This lid closes the small water tank of a mopping robot for good. The tank is polypropylene with walls 1.3 mm thick, open at the top.

Datum: robot centre, x to the rear, y to the right, heights from the floor. The tank's rim is flat at 72.4 mm. Its outer outline runs through (132.7, 98), (121.5, 98), (121.5, 30), (137, 27), (151, 2), (151, -12) and (164.6, -12), and is closed by an arc of 165 mm radius about the centre. The corners are rounded to 3.4 mm.

Inside, a standpipe of 6.1 mm outer diameter ends at 70.5 mm, at (155.5, 9.5). It vents the tank and carries off overfill, so its mouth must stay open. The robot's shell lies above at 75.2 mm; from x = 162.5 rearward, over the tank's rear edge, it comes down to 74 mm under a finger notch.

The water is at room temperature and practically without pressure, but electronics are near: no leaks at the lid, even when the robot is tipped. Make 300,000 a year.

A permanent, watertight joint to a polypropylene tank points to a lid of the same plastic, welded ultrasonically. Glue holds poorly on PP, and a gasket with screws would need height that isn't there.

The plate follows the tank's outline and is 1.3 mm thick, like the walls. Its top is at 73.7 mm, 1.5 mm under the shell, but only 0.3 mm under the finger notch at the rear edge. The weld must therefore bring the plate right down onto the rim: left 0.3 mm high, it would touch the shell. With almost no pressure inside, it needs no ribs.

A continuous lip, 2 mm deep and about 1.1 mm wide, stands just inside the tank's wall. Its upper 1.5 mm is drawn as welded; as moulded, it overlaps the wall by a few tenths of a millimetre. This is the shear joint: the two faces melt together down these 1.5 mm, which seals better than a butt weld on a thin rim. The lip also places the lid before welding. If it overlapped the wall right down to its end, it would stand on the rim, so its last 0.5 mm is a lead-in, set back to stand 0.1 mm clear of the wall. The lip passes the standpipe's side by 1.9 mm.

Over the standpipe the underside is plain and leaves 1.9 mm, so air and overfill pass. The lid is injection moulded with a straight draw.

The part in FreeCAD (millimetres):

```python
"""Tank lid."""

import math

import FreeCAD as App
import Part
from FreeCAD import Vector

TANK_Z = (35, 72.4)
TANK_R = 165
TANK_WALL = 1.3
TANK_BARB = (158, -12, 41.5)


def tank_prism(inset, start, end):
    r = TANK_R - inset
    top, bottom = 98 - inset, TANK_BARB[1] + inset
    corners = [
        (math.sqrt(r**2 - top**2), top),
        (121.5 + inset, top),
        (121.5 + inset, 30 + inset),
        (137 + inset / 2, 27 + inset),
        (151 + inset, 2 + inset / 2),
        (151 + inset, bottom),
        (math.sqrt(r**2 - bottom**2), bottom),
    ]
    points = [Vector(x, y, start) for x, y in corners]
    edges = [Part.LineSegment(a, b).toShape() for a, b in zip(points, points[1:])]
    edges.append(Part.Arc(points[-1], Vector(r, 0, start), points[0]).toShape())
    solid = Part.Face(Part.Wire(edges)).extrude(Vector(0, 0, end - start))
    upright = [e for e in solid.Edges if abs(e.tangentAt(e.FirstParameter).z) > 0.5]
    return solid.makeFillet(3.4 - inset, upright)


lid = tank_prism(0, TANK_Z[1], TANK_Z[1] + TANK_WALL)
joint = tank_prism(TANK_WALL - 0.02, TANK_Z[1], TANK_Z[1] - 1.5)  # a shear joint, as it is after welding
lead_in = tank_prism(TANK_WALL + 0.1, TANK_Z[1] - 1.5, TANK_Z[1] - 2)  # its lead-in, which places the lid before welding
hollow = tank_prism(TANK_WALL + 1.1, TANK_Z[1], TANK_Z[1] - 2)
rim = joint.fuse(lead_in).cut(hollow)

result = lid.fuse(rim).removeSplitter()
Part.show(result)
```
